- Reinforces one side of the fork at a breaker boom's knee, where the closed boom tube has ended.
- Datum: the knee pin's axis and the boom's middle plane.
- The tube's end plate has its outer face 215 before the pin; the part may join it.
- The fork's side is a cheek 25 thick and 260 deep, its inner face 150 from the middle, with a second plate outside it, 25 thick and 240 deep.
- The dipper's lugs swing past inside, their outer faces 125 from the middle.
- A hub of 170 diameter turns on the pin and fills the fork's width.
- With the swing stalled, the pin loads this side with 341 kN across the boom, up or down.
- 120 a year.

The pin's 341 kN bends the fork's side most where it leaves the tube: 341 × 0.215 = 73 kN m. Cheek and outer plate alone would carry that at 146 MPa, right beside a weld. A third plate inside, 20 thick and 240 deep, brings it down to 108 MPa.

Thickness is bounded by the dipper. Of the 25 between cheek and lugs, 20 leaves a gap of 5.

The plate starts at the end plate and is 170 long, so it stops 45 short of the pin's axis. By there the bending has dropped to 15 kN m. A round bite of 95 radius clears the hub by 10.

It is S355 like its neighbours, for welding, and cut by laser: a rectangle with one arc. The corner where it meets the end plate remains the worst notch, so that weld should be ground.

The part in build123d (millimetres):

```python
"""Knee doubler. X counts from the boom's foot pin, with the knee pin's axis at 3900; Z counts from one face of the plate, not from the boom's middle plane."""

from build123d import *

KNEE_PIN = (3900, 0)
ORIGIN = (0, 0)
HUB_D = 170
BOOM_SPAN = (120, 3665)
BOOM_END_T = 20  # it brings the fork's twist into the tube
KNEE_DOUBLER_SPAN, KNEE_DOUBLER_H = (BOOM_SPAN[1] + BOOM_END_T, KNEE_PIN[0] - 45), 240  # carries the tube's sides on inside the fork, against raking
KNEE_DOUBLER_T, KNEE_DOUBLER_CLEAR = 20, HUB_D + 20


def oblong(length, width, r=0, about=ORIGIN):
    with BuildSketch() as sketch:
        with Locations(about):
            RectangleRounded(length, width, r) if r else Rectangle(length, width)
    return sketch.sketch


def holes(d, *spots):
    """Feature: holes right through, along Z."""
    with Locations(*spots):
        Hole(d / 2)


start, end = KNEE_DOUBLER_SPAN
with BuildPart() as part:
    extrude(oblong(end - start, KNEE_DOUBLER_H, about=((start + end) / 2, 0)), KNEE_DOUBLER_T)
    holes(KNEE_DOUBLER_CLEAR, KNEE_PIN)

result = part.part
```
